Background: a hose pump turns at up to 150 rpm and squeezes a silicone tube between its rollers and a race. There are three rollers in a pump, so 600 a year.

- Each runs on a fixed 4 mm pin, 17.3 mm from the pump's axis. The race's radius is 28 mm, and the gap at the tube must be 2.7 mm.
- The pin's carrier has 20 mm between its cheeks, with a 0.5 mm shim at each end.
- Two sealed bearings, 4 x 9 x 4 mm, sit flush with the roller's ends. A spacer 5.6 mm across and 10.8 mm long keeps their inner rings apart.
- The flattened tube is 15 mm wide and may drift 2.5 mm either way. Its bore must stay closed, and its surface must not be cut.
- The rollers load the rotor with about 55 N.
- A split tube may wet everything.

The gap fixes the diameter: 2 x (28 - 2.7 - 17.3) = 16 mm. The bearings and their spacer fix the length at 18.8 mm, which leaves 0.2 mm of end play between the shims.

I turn it from acetal bar. It is smooth against silicone, can't rust when a tube splits, and cuts quickly at 600 a year. With 3.5 mm of wall over the bearings it is stiff enough for this load.

A seat 4 mm deep is bored from each end to 8.94 mm, so the 9 mm outer rings press in by 0.06 mm. Between the seats the bore narrows to 8 mm. That shoulder stops both bearings and keeps the roller from walking along them, and it turns freely round the spacer.

The outer edges have only a 0.5 mm chamfer. It takes off the sharp corner that would cut the tube, and leaves 17.8 mm of full-diameter face.

The model, in build123d:

```python
"""Pump roller. The shoulder between its two bearings keeps it from walking."""

from build123d import *

ROLLER_D = 16
ROLLER_L = 18.8
BEARING_W = 4
BEARING_SHOULDER = 8
ROLLER_BORE = 8.94


def turned(profile):
    """A piece revolved about z from its half outline of (radius, z)."""
    with BuildPart(mode=Mode.PRIVATE) as piece:
        with BuildSketch(Plane.XZ):
            Polygon(*profile, align=None)
        revolve(axis=Axis.Z)
    return piece.part


rim, bore = ROLLER_D / 2, ROLLER_BORE / 2
half = [(BEARING_SHOULDER / 2, BEARING_W), (bore, BEARING_W), (bore, 0.3), (bore + 0.3, 0), (rim - 0.5, 0), (rim, 0.5)]

result = turned([*half, *[(r, ROLLER_L - z) for r, z in half[::-1]]])
```
